One open gear case serves three times in a toy robot, twice for wheels and once for a feeder, so 300,000 are needed a year. With the output axle and the motor's front face as datum, a 130-size motor (can 20.1 mm, 15.1 mm over flats, 25 mm long, nose 6.15 mm) sits behind the face at 37.35 mm, 2 × 16 mm pins for gears up to 20.7 mm across stand at 12.45 and 24.9 mm and start 1.6 mm behind it, a 5.4 mm bush 4.4 mm long carries the axle, and a cover closes the case 14 mm in front, with screws at 6.3 mm along and 14 mm to either side and 2.4 × 3 mm pegs at 29.5 and 14 mm. The wheel units stand on screws 20.5 mm either side of the axle, 1.5 mm beyond it and 7 mm in front of the face, the feeder hangs by screws at the pegs' places from the motor's side, in wells 8.6 mm across that reach down from a deck to the case, and at stall the last gear carries 8 N on its teeth. All screws are 2.6 × 8 mm tapping screws.

Gear centres must repeat in 300,000 cases, so one ABS moulding holds motor, pins and axle bush together.

The case is rounded about the axle at 12.6 mm radius, which leaves about 0.5 mm round the largest gear. The floor is 1.6 mm. That is too thin to hold a pin, so bosses on both sides of it give each pin a seat 3.8 mm deep, 2.9 mm of it a press fit, and their tops carry the gears clear of the floor.

The motor sits in a socket 12 mm deep, whose flats take its torque. Two sprung hooks catch 0.6 mm over its tail. Windows through the floor form the undersides of the hooks, so the mould needs no slide.

For the wheels, two feet with open slots take the screws, each braced by a gusset. For the feeder, two bosses take screws from the motor's side, and their other ends take the cover's pegs. One tool therefore makes all three.

The socket also has to pass the wells of the feeder's screws. Motor and well stand 16.05 mm apart, and the well reaches out 4.3 mm. With a wall as thick as at the flats, the socket's round sides would reach out 11.85 mm and overlap the wells by 0.1 mm. They are therefore 0.3 mm thinner on the outside and reach out 11.55 mm, which leaves 0.2 mm of air and a wall of at least 1.2 mm below the lead-in.

The part in CadQuery (millimetres):

```python
"""Gear case."""

import math
import cadquery as cq

THIN = 1.6  # inner mouldings
PILOT_D = 2.1
PILOT_DEPTH = 7.2
CLEAR_D = 2.9
BOSS_D = 5.4
PIN_DRAFT = 0.6
CENTRES = 12.45  # the bearings' play opens a stage to 12.7 at most, where more than one pair of teeth still bears
SECOND_X, FIRST_X, MOTOR_X = CENTRES, 2 * CENTRES, 3 * CENTRES
GEAR_FOOT = 2.4
GEAR_HUB_D = 3.8
END_PLAY = 0.2
PIN_D = 2
PIN_Z = -1.6
TIGHT = 0.06
CASE_R = 12.6
CASE_END = 47.3
CASE_H = 14
BUSH_D = 5.4
BUSH_L = 4.4
BUSH_SEAT_D = 8.4
PIN_BOSS_D = 4.4
PIN_TIGHT = 0.02
COVER_SCREW, MOUNT_SCREW, PEG = (6.3, 14), (29.5, 14), (2.4, 3)
FOOT_X, FOOT_SCREW_Y, FOOT_END = -1.5, 20.5, 24
MOTOR_D = 20.1
MOTOR_FLATS = 15.1
MOTOR_L = 25
MOTOR_NOSE = (6.15, 1.7)
SOCKET_H = 12
SOCKET_WALL = 1.7
SOCKET_RELIEF = 0.3  # off the outside of the socket's round sides, which clears the wells of the feeder's screws by 0.2
HOOK_W, HOOK_T, HOOK_BARB, HOOK_PLAY = 5, 1.4, 0.6, 0.2


def slope(degrees):
    return math.tan(math.radians(degrees))


def turned(profile, x=0.0, y=0.0):
    """A profile of (radius, height) points turned about the vertical through x, y."""
    return cq.Workplane("XZ", origin=(x, y, 0)).polyline(profile).close().revolve(360, (0, 0, 0), (0, 1, 0))


def rod(diameter, start, end, draft=0.0, x=0.0, y=0.0):
    """A round post or pin along z, of that diameter at start; it widens toward end by the draft."""
    far = diameter / 2 + abs(end - start) * slope(draft)
    return turned([(0, start), (diameter / 2, start), (far, end), (0, end)], x, y)


def wall(x, y, z, draft=PIN_DRAFT):
    """A rib between these pairs of coordinates that narrows from the first z to the second."""
    width, depth, height = abs(x[1] - x[0]), abs(y[1] - y[0]), z[1] - z[0]
    narrowing = 2 * abs(height) * slope(draft)
    return (
        cq.Workplane("XY", origin=(sum(x) / 2, sum(y) / 2, z[0]))
        .rect(width, depth)
        .workplane(offset=height)
        .rect(width - narrowing, depth - narrowing)
        .loft(ruled=True)
    )


def pilot(x, y, z, depth=PILOT_DEPTH, up=1):
    """The hole in which the screw cuts its thread, with a lead-in."""
    mouth = PILOT_D / 2 + PILOT_DEPTH / 2 * slope(PIN_DRAFT)
    profile = [(0, 0.1), (PILOT_D / 2 + 0.4, 0.1), (mouth, -0.3), (mouth - depth * slope(PIN_DRAFT), -depth), (0, -depth)]
    return turned([(r, z + up * h) for r, h in profile], x, y)


def bore(diameter, start, end, lead=0.2):
    """A hole along z with a lead-in at both ends."""
    r = diameter / 2
    return turned([(0, start), (r + lead, start), (r, start + lead), (r, end - lead), (r + lead, end), (0, end)])


def blind_bore(diameter, mouth, floor, lead=(0.2, 0.2), x=0.0):
    """A hole down along z with a lead-in of that width and depth; a shaft is pressed in as far as its floor."""
    r = diameter / 2
    return turned([(0, mouth), (r + lead[0], mouth), (r, mouth - lead[1]), (r, floor), (0, floor)], x)


def motor_section(plane, grow=0.0, relief=0.0):
    """The motor's outline, grown all round; the relief comes off its round sides only."""
    r, x = MOTOR_D / 2 + grow - relief, MOTOR_FLATS / 2 + grow
    y = math.sqrt(r**2 - x**2)
    return (
        plane.moveTo(x, -y)
        .lineTo(x, y)
        .threePointArc((0, r), (-x, y))
        .lineTo(-x, -y)
        .threePointArc((0, -r), (x, -y))
        .close()
    )


def snap_hooks(width, root, top):
    """Two hooks that stand on z = root, at either side of a part of that width, and catch over its top."""
    inner, barb, catch = width / 2 + 0.1, width / 2 - HOOK_BARB, top + HOOK_PLAY
    side = [(inner, root), (inner + HOOK_T, root), (inner + HOOK_T - 0.2, catch + 2), (inner, catch + 2), (barb, catch + 0.5), (barb, catch), (inner, catch)]
    hook = cq.Workplane("XZ").polyline(side).close().extrude(HOOK_W / 2, both=True)
    hook = hook.intersect(wall((0, width), (-HOOK_W / 2, HOOK_W / 2), (root, catch + 2)))
    return hook, hook.mirror("YZ")


def hook_windows(width=MOTOR_FLATS, top=MOTOR_L):
    """Through the floor under the motor and up to the barbs, so that the hooks are moulded without slides."""
    x = width / 2 - 1
    window = wall((x - 1.1, x + 1.1), (-HOOK_W / 2, HOOK_W / 2), (top + HOOK_PLAY, -THIN), -0.55)
    return window, window.mirror("YZ")


def motor_socket():
    """The cradle of a 130 motor: its flats take the torque, and two hooks snap over its tail."""
    flare, play = SOCKET_H * slope(0.55), 0.05
    outside = motor_section(cq.Workplane("XY"), SOCKET_WALL + 0.1, SOCKET_RELIEF)
    outside = motor_section(outside.workplane(offset=SOCKET_H), SOCKET_WALL + 0.1 - flare, SOCKET_RELIEF)
    inside = motor_section(cq.Workplane("XY"), play)
    inside = motor_section(inside.workplane(offset=SOCKET_H - 0.5), flare + play)
    inside = motor_section(inside.workplane(offset=0.5), flare + 0.35)
    socket = outside.loft(ruled=True).cut(inside.loft(ruled=True))
    for hook in snap_hooks(MOTOR_FLATS, SOCKET_H - 1, MOTOR_L):
        socket = socket.union(hook)
    return socket


def under_motor(solid):
    """Turned to look down from the case's floor, on the motor's axis."""
    return solid.rotate((0, 0, 0), (1, 0, 0), 180).translate((MOTOR_X, 0, 0))


def case_outline(plane, grow=0.0):
    r, end, corner = CASE_R + grow, CASE_END + grow, 4 + grow
    return (
        plane.moveTo(0, r)
        .threePointArc((-r, 0), (0, -r))
        .lineTo(end - corner, -r)
        .tangentArcPoint((corner, corner))
        .lineTo(end, r - corner)
        .tangentArcPoint((-corner, corner))
        .close()
    )


def case_bosses():
    return [(x, side * y) for x, y in (COVER_SCREW, MOUNT_SCREW) for side in (1, -1)]


def make_gear_case():
    lean = CASE_H * slope(0.55)
    outside = case_outline(cq.Workplane("XY"))
    case = case_outline(outside.workplane(offset=CASE_H), -lean).loft(ruled=True)
    for x, y in case_bosses():
        case = case.union(rod(BOSS_D, CASE_H, 0, PIN_DRAFT, x, y))

    for side in (1, -1):  # feet with open slots, and a gusset for each
        middle, half = FOOT_X + THIN / 2, THIN / 2 + CASE_H / 2 * slope(0.55)
        foot = wall((middle - half, middle + half), (side * (CASE_R - 1), side * FOOT_END), (0, CASE_H - 3), 0.55)
        gusset = (
            cq.Workplane("XY")
            .polyline([
                (middle, side * (CASE_R - 1)),
                (middle, side * (FOOT_END - 0.5)),
                (COVER_SCREW[0], side * COVER_SCREW[1]),
                (COVER_SCREW[0], side * (CASE_R - 1)),
            ])
            .close()
            .extrude(THIN)
        )
        y, r = side * FOOT_SCREW_Y, CLEAR_D / 2
        slot = (
            cq.Workplane("YZ", origin=(FOOT_X - 1, 0, 0))
            .moveTo(y - r, CASE_H / 2)
            .threePointArc((y, CASE_H / 2 - r), (y + r, CASE_H / 2))
            .lineTo(y + r + 0.1, CASE_H)
            .lineTo(y - r - 0.1, CASE_H)
            .close()
            .extrude(THIN + 2)
        )
        case = case.union(foot).union(gusset).cut(slot)

    inside = case_outline(cq.Workplane("XY", origin=(0, 0, THIN)), -THIN - 0.1)
    inside = case_outline(inside.workplane(offset=CASE_H - THIN), lean - THIN - 0.1)
    case = case.cut(inside.loft(ruled=True))

    case = case.union(rod(BUSH_SEAT_D, BUSH_L - 1, 1, PIN_DRAFT))
    for x in (FIRST_X, SECOND_X):
        case = case.union(rod(PIN_BOSS_D, PIN_Z - 1.2, 1, x=x))
        case = case.union(rod(GEAR_HUB_D, 1, GEAR_FOOT - END_PLAY, x=x))
    case = case.union(under_motor(motor_socket()))

    case = case.cut(bore(BUSH_D - TIGHT, 0, BUSH_L - 1))
    for window in hook_windows():
        case = case.cut(under_motor(window))
    case = case.cut(rod(MOTOR_NOSE[0] + 0.15, 0, THIN, x=MOTOR_X))
    for x in (FIRST_X, SECOND_X):
        case = case.cut(blind_bore(PIN_D - PIN_TIGHT, GEAR_FOOT - END_PLAY, PIN_Z, (0.2, 0.9), x))
    for side in (1, -1):
        case = case.cut(pilot(COVER_SCREW[0], side * COVER_SCREW[1], CASE_H, CASE_H - THIN))
        x, y = MOUNT_SCREW[0], side * MOUNT_SCREW[1]
        case = case.cut(pilot(x, y, 0, up=-1))
        case = case.cut(rod(PEG[0] + 0.05, CASE_H - PEG[1] - 1.5, CASE_H, PIN_DRAFT, x, y))
    return case


result = make_gear_case()
```
